- Purpose: the rotating disc of a power-off brake in a servo motor, gripped between a fixed plate and a sliding armature.
- Clamping force: 516 N. Required holding torque: 9 N m at a friction of 0.28, on two faces; friction can reach 0.35.
- Fixed plate: flat steel from 60 mm diameter outward. Armature: flat steel from 47.5 mm outward.
- Three spacers, 7 mm across on a 93 mm circle, stand round the disc. They are 9.7 mm long and hold the disc, a 4.5 mm armature and a 0.2 mm air gap.
- Hub: 20 straight teeth, 3.4 mm wide, from 42.5 to 46.5 mm diameter. The disc must slide on it.
- In assembly the disc passes over a bearing of 42 mm.
- Dry, about 110 °C. Yearly need: 6,000.

The torque sets the radius: 9 N m / (516 N x 2 x 0.28) = 31 mm at least. The spacers limit the disc to 86 mm, so it is 85 mm across. Only the rim outside 65 mm bears, at a mean radius of 37.5 mm, and holds 10.8 N m. Pressure on it is 516 / 2,356 = 0.22 MPa. Inside the rim both faces step back by 0.4 mm.

The whole disc is phenolic friction material, pressed hot in a shut mould. It stands the heat, and teeth and lining come as one piece. The faces are then turned dry to 5 mm, because this thickness sets the air gap.

The toothed bore has 0.12 mm of play a flank at its tight end and opens by 0.6° of draft. It is 43 mm at its narrowest and clears the bearing. At 13.5 N m the tooth flanks carry about 600 N. Between their rounded corners they offer about 75 mm², which makes 8 MPa if all share and bear over their whole 4.2 mm. In a new disc they don't: the hub's teeth are straight, so the drafted flanks touch at their tight end first. Once the edge has given 0.01 mm, 1 mm of the length bears: about 18 mm², at 33 MPa on average if all share. The pressure falls to nothing along that millimetre, so the edge itself carries twice as much, about 67 MPa. Moulded phenolic stands about 100 MPa, so the teeth hold, but this edge wears first and the play grows a little. A 0.3 mm chamfer on the front side leads the hub in.

The part in CadQuery (millimetres):

```python
"""Friction disc. stock: what the mould leaves on each face. The splines have their lead-in toward the motor."""

from math import asin, cos, pi, radians, sin, tan
import cadquery as cq

DRAFT_OUT = 1
DISC_T, DISC_D, DISC_DRAFT, DISC_LEAD_IN = 5, 85, 0.6, 0.3
LINING_BORE, DISC_RELIEF = 65, 0.4  # only the rim bears
SPLINES, SPLINE_ROOT_D, SPLINE_TIP_D, SPLINE_W, SPLINE_PLAY, SPLINE_CORNER = 20, 42.5, 46.5, 3.4, 0.12, 0.4  # the disc passes over the rear bearing


def slope(length, draft):
    return length * tan(radians(draft))


def spline_outline(z, play=0.0, growth=0.0):
    """The outline of the splines at height z, offset outward by growth."""
    half_w = SPLINE_W / 2 + play
    root_r, tip_r = SPLINE_ROOT_D / 2 + 2 * play, SPLINE_TIP_D / 2 + 2 * play
    root_c, tip_c = root_r + SPLINE_CORNER, tip_r - SPLINE_CORNER
    root_a = asin((half_w + SPLINE_CORNER) / root_c)
    tip_a = asin((half_w - SPLINE_CORNER) / tip_c)
    pitch = 2 * pi / SPLINES

    # distance and angle of the centre, radius, start angle, end angle
    arcs = [
        (root_c, -root_a, SPLINE_CORNER - growth, pi - root_a, pi / 2),
        (tip_c, -tip_a, SPLINE_CORNER + growth, -pi / 2, -tip_a),
        (0, 0, tip_r + growth, -tip_a, tip_a),
        (tip_c, tip_a, SPLINE_CORNER + growth, tip_a, pi / 2),
        (root_c, root_a, SPLINE_CORNER - growth, -pi / 2, root_a - pi),
        (0, 0, root_r + growth, root_a, pitch - root_a),
    ]

    def point(arc, angle, turn):
        distance, centre_a, radius = arc[:3]
        return (
            distance * cos(centre_a + turn) + radius * cos(angle + turn),
            distance * sin(centre_a + turn) + radius * sin(angle + turn),
        )

    outline = cq.Workplane("XY", origin=(0, 0, z)).moveTo(*point(arcs[0], arcs[0][3], 0))
    for k in range(SPLINES):
        turn = k * pitch
        for i, arc in enumerate(arcs):
            start, end = arc[3:]
            if i in (1, 4):  # the straight flanks
                outline = outline.lineTo(*point(arc, start, turn))
            outline = outline.threePointArc(point(arc, (start + end) / 2, turn), point(arc, end, turn))
    return outline.close().val()


stock = 0.0

play = SPLINE_PLAY + slope(DISC_T - 2 * DISC_RELIEF, DISC_DRAFT)
disc = (
    cq.Workplane("XZ")
    .polyline([
        (0, DISC_RELIEF),
        (LINING_BORE / 2 - DISC_RELIEF, DISC_RELIEF),
        (LINING_BORE / 2 + stock, -stock),
        (DISC_D / 2 + slope(stock, DRAFT_OUT), -stock),
        (DISC_D / 2 - slope(DISC_T + stock, DRAFT_OUT), DISC_T + stock),
        (LINING_BORE / 2 + stock, DISC_T + stock),
        (LINING_BORE / 2 - DISC_RELIEF, DISC_T - DISC_RELIEF),
        (0, DISC_T - DISC_RELIEF),
    ])
    .close()
    .revolve(360, (0, 0, 0), (0, 1, 0))
)

# the lead-in, then the drafted splines
splines = cq.Solid.makeLoft(
    [
        spline_outline(DISC_RELIEF, play, DISC_LEAD_IN),
        spline_outline(DISC_RELIEF + DISC_LEAD_IN, play, -slope(DISC_LEAD_IN, DISC_DRAFT)),
        spline_outline(DISC_RELIEF + DISC_T, play, -slope(DISC_T, DISC_DRAFT)),
    ],
    True,
)

result = disc.cut(cq.Workplane(obj=splines))
```
